Design the last intermediate gear of a small greased gearbox, which halves the speed twice: once coming in, once going out. It turns at 60 rpm on a fixed, hardened 3 mm pin between two thrust faces 11.75 mm apart. Measured from the rear face, an 11-tooth pinion of module 0.6, shifted out by 0.4, drives it at 10.15 mm centres and ends at 4.7 mm. It drives an unshifted 22-tooth wheel of module 0.7 at 11.8 mm centres, which lies from 5.15 to 11.65 mm. Both have a 20° pressure angle. Peak torque is 1.67 N m, for moments, and half that in steady work. 100,000 pieces a year are wanted, fitted without shims.

The two ratios fix a 22-tooth wheel at module 0.6 and an 11-tooth pinion at module 0.7. Making them as one piece removes any joint that 1.67 N m could slip.

The shape only steps down along its axis, so it can be pressed from steel powder, sintered and hardened with its teeth finished in the die. The bore is honed after hardening to 3.06 mm, for 0.06 mm of play on the pin.

The wheel is 4.6 mm wide. The pinion runs on to a total length of 11.55 mm, which leaves 0.1 mm of float at each end and covers the whole 6.5 mm face of the next wheel. Shifting the pinion out by 0.4 module thickens its teeth and puts its root at 6.51 mm, so 1.7 mm of steel remains over the bore. Tooth force at peak is about 1,670 / 3.85 = 430 N with the mesh's loss counted in.

CAD program (CadQuery, mm):

```python
"""Fifth cluster."""

import math
import cadquery as cq

FLANGE_T = 3
MESHES = [(0.5, 12, 30, 1.4, 10.7), (0.5, 12, 30, 1.4, 10.7), (0.5, 12, 28, 1.4, 10.2),
          (0.5, 12, 27, 3.1, 9.95), (0.6, 11, 22, 4.6, 10.15), (0.7, 11, 22, 6.5, 11.8)]
MODULE, PINION_TEETH, WHEEL_TEETH, FACE, CENTRES = zip(*MESHES)
PRESSURE_ANGLE, SHIFT, BACKLASH = 20, 0.4, 0.1  # the pinions are shifted out
ADDENDUM, DEDENDUM, ROOT_ROUND = 0.95, 1.25, 0.35  # in modules
WHEEL_GAP, FLANGE_GAP, GEAR_CHAMFER = 0.45, 1.4, 0.2
BORE_PLAY = 0.06
WHEEL_AT = [WHEEL_GAP - FLANGE_GAP - FLANGE_T - sum(face + WHEEL_GAP for face in FACE[k:]) for k in range(len(MESHES))]
WHEEL_FRONT_AT = [station + face for station, face in zip(WHEEL_AT, FACE)]
CLUSTER_L = [WHEEL_FRONT_AT[front] - WHEEL_AT[back] for back, front in ((1, 3), (1, 3), (2, 3), (3, 4), (4, 5))]  # the first two are alike
FAST_PIN, DOWEL, LAY_PIN = (2, 12, 3), (2.5, 16, 4), (3, 20, 6)
PINS = [FAST_PIN, FAST_PIN, FAST_PIN, DOWEL, LAY_PIN]  # one for each cluster


def tan(degrees):
    return math.tan(math.radians(degrees))


def polar(radius, degrees):
    return radius * math.cos(math.radians(degrees)), radius * math.sin(math.radians(degrees))


def tip_radius(module, teeth, shift):
    return module * (teeth / 2 + ADDENDUM + shift)


def gear_outline(module, teeth, shift):
    """Involute teeth with round roots; one tooth points along +x."""
    pitch_r = module * teeth / 2
    base_r = pitch_r * math.cos(math.radians(PRESSURE_ANGLE))
    tip_r, root_r = tip_radius(module, teeth, shift), pitch_r - module * (DEDENDUM - shift)
    foot_r = root_r + ROOT_ROUND * module
    thickness = module * (math.pi / 2 + 2 * shift * tan(PRESSURE_ANGLE)) - BACKLASH / 2

    def involute(r):
        angle = math.acos(min(base_r / r, 1))
        return math.tan(angle) - angle

    def flank(r, middle, side):
        return polar(r, middle + side * math.degrees(thickness / (2 * pitch_r) + involute(pitch_r) - involute(r)))

    radii = [base_r + (tip_r - base_r) * (k / 4) ** 1.5 for k in range(5)]
    outline = cq.Workplane("XY").moveTo(*flank(foot_r, 0, -1))
    for tooth in range(teeth):
        middle, following = 360 * tooth / teeth, 360 * (tooth + 1) / teeth
        outline = (
            outline
            .lineTo(*flank(base_r, middle, -1))
            .spline([flank(r, middle, -1) for r in radii[1:]], includeCurrent=True)
            .threePointArc(polar(tip_r, middle), flank(tip_r, middle, 1))
            .spline([flank(r, middle, 1) for r in radii[-2::-1]], includeCurrent=True)
            .lineTo(*flank(foot_r, middle, 1))
            .threePointArc(polar(root_r, (middle + following) / 2), flank(foot_r, following, -1))
        )
    return outline.close()


def pinion_outline(mesh):
    return gear_outline(MODULE[mesh], PINION_TEETH[mesh], SHIFT)


def wheel_outline(mesh):
    return gear_outline(MODULE[mesh], WHEEL_TEETH[mesh], 0)


def gear_bore(diameter, length):
    """The section of a bore with a lead-in at each end."""
    r = diameter / 2
    return (
        cq.Workplane("XZ")
        .polyline([(0, 0), (r + GEAR_CHAMFER, 0), (r, GEAR_CHAMFER), (r, length - GEAR_CHAMFER), (r + GEAR_CHAMFER, length), (0, length)])
        .close()
    )


mesh = 4

wheel = wheel_outline(mesh).extrude(FACE[mesh])
pinion = pinion_outline(mesh + 1).extrude(CLUSTER_L[mesh])
bore = gear_bore(PINS[mesh][0] + BORE_PLAY, CLUSTER_L[mesh]).revolve(360, (0, 0, 0), (0, 1, 0))

result = wheel.union(pinion).cut(bore)
```
